Design one half of a side wall for a hollow beam 5920 mm long, which carries cylinder barrels for welding and tilts 45° either way about an axis 1200 mm above the floor. Lengths count from the beam's middle and heights from the floor. Slides pass overhead with their underside at 714; a rail ledge joins the outer face from 646 to 671, and a deck the inner face from 680 to 690. At the middle, cables need a round opening 150 mm across, centred at 525, under a lid with four M5 screws on a 170 circle. The beam bends there with 9 kN m, shared by two walls. The tilted end dips into a pit 1500 mm deep, with a 10 mm bottom plate under the wall. Sheets are at most 3 m long; 160 pieces a year.

A full wall would need a six-metre sheet, so it is made as two equal halves, laser-cut from 10 mm S235 and welded at the middle. Each half carries half of the cable opening and two of the lid's four M5 holes.

The wall is deepest where the beam bends most: from 375 to 705, or 330 mm. Even through the opening, one wall keeps a section modulus of about 149,000 mm³, so 4.5 kN m stresses it to 30 MPa without counting deck or bottom plate.

From 480 mm outward the lower edge rises to 575 at the tip, leaving 130 mm. With constant depth the tilted end would pass the pit's floor by less than 20 mm; the taper leaves about 160 mm. The straight upper edge runs 9 mm under the slides. The rims are broken by 0.3 mm, because hands meet them.

CAD program (build123d, mm):

```python
"""Beam side. Half of a web: the laser's table takes three metres"""

import math
from types import SimpleNamespace as Sizes
from build123d import *

CENTRE = [(0, 0)]


def ring(pcd, count, start=None):
    """Places on a pitch circle; without a start angle they straddle the X axis."""
    start = 180 / count if start is None else start
    return [polar(pcd / 2, start + k * 360 / count) for k in range(count)]


def polar(radius, angle, x=0, y=0):
    return x + radius * math.cos(math.radians(angle)), y + radius * math.sin(math.radians(angle))


def row(pitch, count, x=0, y=0):
    return [(x + pitch * (k - (count - 1) / 2), y) for k in range(count)]


EDGE_BREAK = 0.3  # at 45 degrees, on the cut edges of the large plates that a hand meets
BEAM = Sizes(half=2960, y=-155, w=240, t=10, top=705, deck=690, belly=375, flat=480, tip=575, eye=(150, 190, 525), ledge=(5800, 50, 25), rail_z=675, shoulder=4, bar=(5560, 12, 20), bar_screws=row(200, 28))
LOW = (Align.CENTER, Align.CENTER, Align.MIN)
HERE = Location()


def boss(d, z0, z1, places=CENTRE, on=HERE, mode=Mode.ADD):
    with Locations(*[on * Pos(x, y, min(z0, z1)) for x, y in places]):
        Cylinder(d / 2, abs(z1 - z0), align=LOW, mode=mode)


def bore(d, z0, z1, places=CENTRE, on=HERE):
    boss(d, z0, z1, places, on, Mode.SUBTRACT)


def outline(points):
    """A closed sketch through (x, y) or (x, y, corner radius)."""
    flat = [p[:2] for p in points]
    area = sum(a[0] * b[1] - a[1] * b[0] for a, b in zip(flat, flat[1:] + flat[:1]))
    with BuildSketch() as plan:
        Polygon(*(flat if area > 0 else flat[::-1]), align=None)
        for x, y, radius in (p for p in points if len(p) == 3):
            fillet(plan.vertices().sort_by_distance((x, y, 0))[0], radius)
    return plan.sketch


def prism(sketch, z0, z1, on=HERE, mode=Mode.ADD):
    extrude(on * Pos(0, 0, z0) * sketch, z1 - z0, dir=Plane(on).z_dir, mode=mode)


def is_sharp(edge, part):
    a, b = (face.normal_at(edge @ 0.5) for face in part.faces() if edge in face.edges())
    return a.dot(b) < 0.5


def break_edges(sheet, t):
    """Chamfers both rims of all that is cut so far in a flat or bent sheet of thickness t: its sharp edges, but for those that run through it."""
    chamfer([e for e in sheet.edges() if abs(e.length - t) > 0.01 and is_sharp(e, sheet.part)], EDGE_BREAK)


BELLY_LINE = [(BEAM.half, BEAM.tip), (BEAM.flat, BEAM.belly), (0, BEAM.belly)]
EYE_SCREWS = ring(170, 4)

b, (tip, knee, middle) = BEAM, BELLY_LINE
with BuildPart() as side:
    prism(outline([tip, (*knee, 2 * b.t), middle, (0, b.top), (b.half, b.top)]), 0, b.t)
    bore(b.eye[0], 0, b.t, [(0, b.eye[2])])
    break_edges(side, b.t)
    bore(5, 0, b.t, [(x, b.eye[2] + y) for x, y in EYE_SCREWS if x > 0])

result = side.part
```
